On top of a robot, three small radars look outward for people from inside a plastic cylinder that they share with a camera. This piece holds the radars. Datum: the cylinder's axis and the flat metal top on which everything stands.
- Radars: 16 mm wide, 22 mm high, 4 mm thick, a few grams each. They face outward at 30°, 150° and 270°, with their centres 29 mm up.
- Camera: 30 mm across and 42 mm high, on the axis, looking up. It is held from below by two M3 screws 22 mm apart, and its cable leaves through the middle of its base.
- Cylinder: 55 mm bore, 45 mm of height inside.
- An antenna lies against the bore at 90°.
- Still, dry air; 300 needed each year.

Camera and radars share one axis, so the bracket lies under the camera and is held by the camera's own two screws. It needs no fastening of its own.

It is cut from 1.2 mm DC01, folded and zinc plated. A six-sided base has three fingers bent straight up, one behind each radar. The angles between the radars come from the laser's outline, and each finger is as wide as its radar, 16 mm. The radars have no screw holes: each is glued by its back to the outer face of its finger.

The fingers' outer faces stand 18.4 mm from the axis. That leaves 2.2 mm between finger and camera. The radar's front corners reach √(22.4² + 8²) = 23.8 mm, well inside the bore's 27.5 mm. The fingers end 40 mm up, level with the radars' upper edge and 5 mm below the cylinder's roof.

A 14 mm hole in the base passes the camera's cable, and two 3.4 mm holes take its screws. No finger stands at 90°, so the antenna has its place there.

The model, in FreeCAD:

```python
"""Radar bracket. Lies under the camera, with a finger for each radar."""

from math import sqrt
import FreeCAD as App
import Part
from FreeCAD import Vector

SKIN = 1.2
SHEET = 2
CAP_D, CAP_Z, CAP_H, CAP_R = 260, 1348, 107, 32
CAP_TOP = CAP_Z + CAP_H
CAMERA_SCREWS = 22
RADAR_ANGLES = (270, 30, 150)
RADAR_SIZE = (16, 22)
RADAR_Z = CAP_TOP + 29
RADAR_FOOT_R = 16
CLEAR = {3: 3.4, 4: 4.5, 5: 5.5, 6: 6.6}  # ISO 273 clearance holes, medium


def pair(dx, dy, at=(0, 0)):
    return [(at[0] + i * dx / 2, at[1] + i * dy / 2) for i in (-1, 1)]


def placed(places, spots):
    """Where spots lie in the plan, at each of several places."""
    return [place.multVec(Vector(*spot, 0)) for place in places for spot in spots]


def spokes(angles):
    return [App.Placement(Vector(), App.Rotation(Vector(0, 0, 1), angle)) for angle in angles]


def holes(shape, spots, d, depth):
    return shape.cut([Part.makeCylinder(d / 2, depth, Vector(x, y, 0)) for x, y in spots])


def panel(corners, t):
    return Part.Face(Part.makePolygon([*corners, corners[0]])).extrude(Vector(0, 0, t))


def flange(x, half, t, length, corner):
    """A bend and the straight leg beyond it."""
    r = t  # inside radius
    bend = t + r
    top = bend + length
    s = sqrt(0.5)

    def at(dx, z):
        return Vector(x + dx, -half, z)

    profile = Part.Wire([
        Part.Arc(at(0, 0), at(bend * s, bend - bend * s), at(bend, bend)).toShape(),
        Part.LineSegment(at(bend, bend), at(bend, top)).toShape(),
        Part.LineSegment(at(bend, top), at(r, top)).toShape(),
        Part.LineSegment(at(r, top), at(r, bend)).toShape(),
        Part.Arc(at(r, bend), at(r * s, bend - r * s), at(0, t)).toShape(),
        Part.LineSegment(at(0, t), at(0, 0)).toShape(),
    ])
    leg = Part.Face(profile).extrude(Vector(0, 2 * half, 0))
    ends = [e for e in leg.Edges
            if abs(e.CenterOfMass.z - top) < 1e-4 and abs(abs(e.CenterOfMass.y) - half) < 1e-4]
    return leg.makeFillet(corner, ends)


CAP_MANDREL = [(7, 0), (CAP_D / 2 - SHEET, 0, CAP_R - SHEET), (CAP_D / 2 - SHEET, CAP_H - SHEET)]

half = RADAR_SIZE[0] / 2
corners = placed(spokes(RADAR_ANGLES), [(RADAR_FOOT_R, -half), (RADAR_FOOT_R, half)])
bracket = panel(corners, SKIN)
finger = flange(RADAR_FOOT_R, half, SKIN, RADAR_Z - CAP_TOP + RADAR_SIZE[1] / 2 - 2 * SKIN, corner=2)
bracket = bracket.multiFuse([finger.transformed(spoke.toMatrix()) for spoke in spokes(RADAR_ANGLES)])
bracket = bracket.removeSplitter()
bracket = holes(bracket, [(0, 0)], 2 * CAP_MANDREL[0][0], SKIN)
bracket = holes(bracket, pair(CAMERA_SCREWS, 0), CLEAR[3], SKIN)

result = bracket
Part.show(result)
```
